- Job: push a robot vacuum's bumper forward again after each touch, evenly on both sides.
- Force: 1.5 to 2 N in all at rest, under 4 N with the bumper pushed back by 4 mm. It moves many times in every run.
- Seat: the flat top of a tower on the chassis. Datum: this face is z 0, and the robot's middle is x 0. A screw ST2.2 stands at x 3.5 and a 2 mm peg at x −4, both on y 0.
- The tower's front wall lies 7 mm ahead of that line.
- The bumper's inner wall lies 12 mm ahead of the line at x ±52, and is free to be touched between z −2 and −5. A rim of the chassis runs below, at z −8.5.
- Damp, dusty air.
- 300,000 a year.

Two equal forces from one fixing suggest a single strip with two wings. It is blanked from 0.38 mm spring-hard stainless steel and formed on a multi-slide, so it needs no coating against damp.

A tab 16 mm wide lies on the tower under the screw, and the peg stops it from turning. The tab bends down in front of the tower into a strip 5 mm high, whose wings lean forward by 4.9° when fitted and touch the bumper near x ±52.

Each wing is 40.8 mm long and is formed 6° further than it sits, which makes 4.3 mm of preload. The strip bends from the edge of the tab at x ±8, however, so the lever is 44 mm. That gives 3 × 190,000 × 0.0229 × 4.3 / 44³ = 0.66 N a wing, or 1.3 N in all, which is 0.2 N too little. Before the leaf is made, the forming must change to 8° further than the wing sits, instead of 6°.

The preload is then 5.7 mm and the force 0.87 N a wing, or 1.7 N in all. Another 4 mm of travel brings it to 3.0 N. The stress at the root is then 1.5 × 44 / 0.12 = 550 MPa, which spring-hard 301 bears repeatedly.

CAD program (FreeCAD, mm):

```python
"""Bumper leaf."""

import math
import FreeCAD as App
import Part
from FreeCAD import Vector

SMALL_CLEAR = 2.5
PEG = 2
LEAF_Y, LEAF, LEAF_MIDDLE, LEAF_ANGLE, LEAF_TAB, LEAF_REACH, LEAF_SCREW, LEAF_PEG = -159.3, (104, 6, 0.38), 22, 4.9, 16, 12.5, (3.5, -151), (-4, -151)


def polar(radius, angle, about=(0, 0)):
    return about[0] + radius * math.cos(math.radians(angle)), about[1] + radius * math.sin(math.radians(angle))


def line(start, end):
    return Part.LineSegment(start, end).toShape()


def arc(start, middle, end):
    return Part.Arc(start, middle, end).toShape()


def hole(place, diameter, z0, z1):
    return Part.makeCylinder(diameter / 2, z1 - z0 + 2, Vector(place[0], place[1], z0 - 1))


LEAF_BEND = 1.6


def make_bumper_leaf():
    """Two wings that press the bumper forward; z = 0 is the underside of the tab, y = 0 the rear face of the leaf."""
    (length, height, t), bend, half = LEAF, LEAF_BEND, LEAF_MIDDLE / 2
    wing = length / 2 - half - math.radians(LEAF_ANGLE) * (bend + t / 2)
    top = -bend - 1

    def kink(radius, s, angle=LEAF_ANGLE):
        return Vector(*polar(radius, 90 - s * angle, (s * half, -t - bend)), top)

    def tip(radius, s):
        return kink(radius, s) + Vector(*polar(wing, 90 - s * (90 + LEAF_ANGLE)), 0)

    edges = []
    for radius in (bend, bend + t):
        edges.append(line(kink(radius, -1, 0), kink(radius, 1, 0)))
        for s in (1, -1):
            edges.append(arc(kink(radius, s, 0), kink(radius, s, LEAF_ANGLE / 2), kink(radius, s)))
            edges.append(line(kink(radius, s), tip(radius, s)))
    for s in (1, -1):
        edges.append(line(tip(bend, s), tip(bend + t, s)))
    profile = Part.Wire(Part.sortEdges(edges)[0])
    leaf = Part.Face(profile).extrude(Vector(0, 0, 1 - height))

    def at(y, z):
        return Vector(-LEAF_TAB / 2, y, z)

    centre = (bend, -bend)
    tab = Part.Wire([
        line(at(-t, top), at(-t, -bend)),
        arc(at(-t, -bend), at(*polar(bend + t, 135, centre)), at(bend, t)),
        line(at(bend, t), at(LEAF_REACH, t)),
        line(at(LEAF_REACH, t), at(LEAF_REACH, 0)),
        line(at(LEAF_REACH, 0), at(bend, 0)),
        arc(at(bend, 0), at(*polar(bend, 135, centre)), at(0, -bend)),
        line(at(0, -bend), at(0, top)),
        line(at(0, top), at(-t, top)),
    ])
    leaf = leaf.fuse(Part.Face(tab).extrude(Vector(LEAF_TAB, 0, 0))).removeSplitter()
    leaf = leaf.cut(hole((LEAF_SCREW[0], LEAF_SCREW[1] - LEAF_Y), SMALL_CLEAR, 0, t))
    leaf = leaf.cut(hole((LEAF_PEG[0], LEAF_PEG[1] - LEAF_Y), PEG + 0.15, 0, t))
    return leaf


result = make_bumper_leaf()
Part.show(result)
```
